Resin is poured into our machine through an open steel funnel. Between fillings the funnel needs a cover against dust, one that can be taken off with one hand and can't slide off when the machine shakes.

The funnel's mouth is 145.6 mm inside. In its last 3 mm it flares out to a rim 160 mm across. Nothing stands above it. While the cover is on, resin may still be draining into the tank, so air must get in.

There is no pressure and no load beyond its own weight. The cover gets sticky and is cleaned with solvent. Each machine has two funnels, so 240 a year.

A loose lid with a sunk middle needs no catch. The middle drops 9 mm into the mouth and stops the lid sliding off, while the brim lies on the rim.

The sunk part is 142 mm across at the top and narrows to 132 mm, so it finds its own way into the 145.6 mm mouth, with room to allow for dried resin. The two come nearest 4 mm below the rim, where the sunk part is 137.6 mm across and the mouth, already rounding into its flare, 146.8 mm: 4.6 mm free all round. The brim is 172 mm across. It stands 6 mm beyond the rim, which gives fingers an edge, and still covers it with 1.4 mm to spare when the lid is pushed aside. A brim 162 mm across would stand only 1 mm beyond the rim, a scant edge for fingers. It would also be too narrow to keep dust out: with the lid pushed to one side, it would fall 3.6 mm short of the rim's outer edge on the far side and leave the mouth open there. A 4 mm hole in the centre lets air in as the resin drains. Its weak spot is that liquid spilt into the dish runs through this hole, so spills must be wiped up at once.

I use 304 sheet, 1.2 mm thick: it can be scraped and washed with solvent, and the lid is heavy enough to lie still. It is spun from a round blank, which forms dish and brim together over one former. The inside bend radii of 3.6 mm leave no sharp corner for resin, and a polish makes it easy to wipe.

CAD program (FreeCAD, mm):

```python
"""Funnel lid."""

import math
import FreeCAD as App
import Part
from FreeCAD import Vector

UP = Vector(0, 0, 1)
FUNNEL_D = 148
FUNNEL_RIM = 160
FUNNEL_T = 1.2
FUNNEL_LID_H = 9


def sketch(points):
    """A face in the XZ plane through corners (u, v) or (u, v, radius)."""
    spots, ends, crowns, edges = [Vector(p[0], 0, p[1]) for p in points], [], [], []
    for k, (corner, p) in enumerate(zip(spots, points)):
        radius = p[2] if len(p) > 2 else 0
        before = (spots[k - 1] - corner).normalize()
        after = (spots[(k + 1) % len(spots)] - corner).normalize()
        half_angle = before.getAngle(after) / 2
        setback = radius / math.tan(half_angle)
        ends.append((corner + before * setback, corner + after * setback))
        crowns.append(corner + (before + after).normalize() * (radius / math.sin(half_angle) - radius) if radius else None)
    for k, (start, end) in enumerate(ends):
        if (ends[k - 1][1] - start).Length > 1e-6:
            edges.append(Part.LineSegment(ends[k - 1][1], start).toShape())
        if crowns[k] is not None:
            edges.append(Part.Arc(start, crowns[k], end).toShape())
    return Part.Face(Part.Wire(edges))


def turned(points):
    """Revolves the section through (radius, height) about the z axis."""
    return sketch(points).revolve(Vector(0, 0, 0), UP, 360)


def folded(points, t, radius):
    """The section of a sheet with one face through points and its metal to their left."""
    spots, faces = [Vector(p[0], p[1], 0) for p in points], ([], [])
    ways = [(b - a).normalize() for a, b in zip(spots, spots[1:])]
    for spot, before, after in zip(spots, ways[:1] + ways, ways + ways[-1:]):
        inward = UP.cross(before + after) * (1 / (1 + before.dot(after)))
        turn = before.cross(after).z
        for face, offset in zip(faces, (0, t)):
            corner = spot + inward * offset
            face.append((corner.x, corner.y, 0 if abs(turn) < 1e-9 else radius + (t - offset if turn > 0 else offset)))
    return faces[0] + faces[1][::-1]


def funnel_lid_line():
    """The underside of the spun lid, from its vent to the brim, which covers the funnel's rim even when the lid is pushed aside."""
    return [(2, 0), (FUNNEL_D / 2 - 8, 0), (FUNNEL_D / 2 - 3, FUNNEL_LID_H), (FUNNEL_RIM / 2 + 6, FUNNEL_LID_H)]


lid = turned(folded(funnel_lid_line(), FUNNEL_T, 3 * FUNNEL_T))

result = lid
Part.show(result)
```
